We need one spacer for every place where two frame plates of a small quadcopter are held apart: four upright between the decks, three lying across the camera cage. That makes 2,800 a year.

The plates' facing surfaces are 20 mm apart in all seven places. An M3 screw enters from each end, on the axis, and reaches 3.5 to 5.3 mm deep depending on the plate. Soft mouldings with 4.8 mm bores are pushed over some of the spacers and must grip by stretching about 0.2 mm.

The battery's 13 N at ten times its weight is shared by the four upright ones. Crashes add knocks from any side. The spacers are in plain view and live outdoors.

The soft bores set the diameter: 5 mm stretches them by 0.2 mm. It also leaves a 1 mm wall round an M3 thread. The load is only about 3.3 N on each upright spacer, so 6061-T6 is ample, and it turns and anodises well.

Each piece is a 20 mm length of bar, faced, drilled and tapped from both ends. The threads are 7 mm deep, so the longest screw, at 5.3 mm, can't bottom before it clamps. A 2.5 mm bore runs right through and joins the two tapping holes. Chamfers of 0.3 mm help the soft pieces start over the ends. The outside is knurled, with crests that rise about 0.1 mm above the 5 mm. Over these 5.2 mm the soft bores stretch by about 0.4 mm, twice the 0.2 mm asked. Soft mouldings bear that, at 8% of the bore, but it misses the brief. The bar must be turned to 4.8 mm before it is knurled: the crests then come to 5 mm and stretch the bores by 0.2 mm. That leaves about 0.9 mm of wall round the thread, still ample for 3.3 N. Both ends are the same, so it can't be fitted the wrong way round.

The model, in build123d:

```python
"""Standoff. Knurled, and tapped M3 at both ends. The knurl isn't drawn: its crests rise about 0.1 above the cylinder, and the soft holders stretch over them."""

from build123d import *

ON_BASE = (Align.CENTER, Align.CENTER, Align.MIN)
STANDOFF_D, STANDOFF_L, STANDOFF_THREAD, STANDOFF_THREAD_L, STANDOFF_BEVEL = 5, 20, 3, 7, 0.3

with BuildPart() as standoff:
    Cylinder(STANDOFF_D / 2, STANDOFF_L, align=ON_BASE)
    chamfer(standoff.edges().filter_by(GeomType.CIRCLE), STANDOFF_BEVEL)
    Hole(2.5 / 2)
    with Locations(-Plane.XY, Plane.XY.offset(STANDOFF_L)):
        Hole(STANDOFF_THREAD / 2, STANDOFF_THREAD_L)

result = standoff.part
```
